Design the first gear of a toy blaster's drive. It sits on the motor's shaft and turns a nylon crown gear whose axis stands square to the shaft.

Measured from the crown's axis along the shaft: the crown's 24 teeth, module 0.6 with a 20° pressure angle, lie from 6.9 to 8.4. The shaft's tip is at 6, and the motor's front boss ends at 14. The crown's hub carries another gear, which reaches 4.4 from its axis. The crown's web passes 3.9 above the shaft's centre line, and its teeth reach down to 2.6 above that line. Their flanks will be shaped to roll on this gear. The shaft is 2 mm, knurled.

The crown must turn 2.4 times slower than the motor. The motor runs at about 16,000 rpm and gives up to 27 mN m when it stalls, which happens whenever a bead jams. Noise matters, and the gear has to stay on the shaft for life. 100,000 a year.

A ratio of 2.4 on 24 teeth means 10 teeth here. At module 0.6 that is a pitch radius of 3 mm, so a steady stall puts 27 / 3 = 9 N on the teeth. As a jam stops the motor from full speed, the rotor's momentum adds a knock that this sum leaves out; moulded gears have yet to be tried against it.

Ten teeth of standard form would be thin at the root. I shift the profile outward by 0.35 of the module, which thickens them. The gaps between them shrink to 0.84 at the pitch radius, where a standard tooth is 0.94 thick, so the crown's teeth must be thinned to suit. The roots lie at 2.49, 0.11 clear of the crown's tips. The tips then reach 3.72 from the centre and still pass under the crown's web at 3.9.

The gear is 5 long and ends level with the shaft's tip. It covers the crown's teeth with room at both ends, so its exact place on the shaft isn't critical, and it stays clear of the gear on the crown's hub.

Acetal runs quietly against nylon and is moulded to shape without finishing. The bore is 0.06 under the shaft's size, and the knurl bites into it. Between bore and tooth root there is 1.5 mm of wall to hold that press fit.

The part in FreeCAD (millimetres):

```python
"""Motor pinion. The shaft lies along z; z = 0 is the end toward the motor, 11 from the crown's axis, and z = 5 is level with the shaft's tip."""

import FreeCAD as App
import Part
from FreeCAD import Vector
from math import acos, cos, degrees, pi, radians, sin, tan

TIGHT = 0.06
STAGES = [(0.6, 10, 24), (0.7, 10, 22), (0.75, 10, 26), (0.8, 10, 28)]  # module, driving and driven teeth: 38.4 to 1
SHIFT, BACKLASH = 0.35, 0.16  # in modules
MOTOR_SHAFT = (2, 10)
PINION_L = 5


def polar(r, angle):
    return Vector(r * cos(radians(angle)), r * sin(radians(angle)), 0)


def half_tooth(module, teeth, shift, r):
    """Half the angle, in degrees, that an involute tooth of 20 degrees takes up at a radius."""
    involute = lambda a: tan(a) - a
    base = module * teeth / 2 * cos(radians(20))
    return degrees((pi / 2 + 2 * shift * tan(radians(20)) - BACKLASH / 2) / teeth + involute(radians(20)) - involute(acos(min(base / r, 1))))


def toothed(module, teeth, shift=0, phase=0):
    """A spur gear's outline, clockwise from the tooth at phase."""
    pitch = module * teeth / 2
    root, tip = pitch + module * (shift - 1.2), pitch + module * (shift + (0.85 if shift > 0 else 0.9))
    foot = max(pitch * cos(radians(20)), root)
    middle = 0.55 * foot + 0.45 * tip
    spot = lambda r, at, way: polar(r, at + way * half_tooth(module, teeth, shift, r))
    edges = []
    for k in range(teeth):
        at, after = phase - k * 360 / teeth, phase - (k + 1) * 360 / teeth
        if foot > root:
            edges.append(Part.makeLine(spot(root, at, 1), spot(foot, at, 1)))
        edges.append(Part.Arc(spot(foot, at, 1), spot(middle, at, 1), spot(tip, at, 1)).toShape())
        edges.append(Part.Arc(spot(tip, at, 1), polar(tip, at), spot(tip, at, -1)).toShape())
        edges.append(Part.Arc(spot(tip, at, -1), spot(middle, at, -1), spot(foot, at, -1)).toShape())
        if foot > root:
            edges.append(Part.makeLine(spot(foot, at, -1), spot(root, at, -1)))
        edges.append(Part.Arc(spot(root, at, -1), polar(root, (at + after) / 2), spot(root, after, 1)).toShape())
    return Part.Face(Part.Wire(edges))


module, teeth, _ = STAGES[0]
pinion = toothed(module, teeth, SHIFT, 90).extrude(Vector(0, 0, PINION_L))
pinion = pinion.cut(Part.makeCylinder((MOTOR_SHAFT[0] - TIGHT) / 2, PINION_L))

result = pinion
Part.show(result)
```
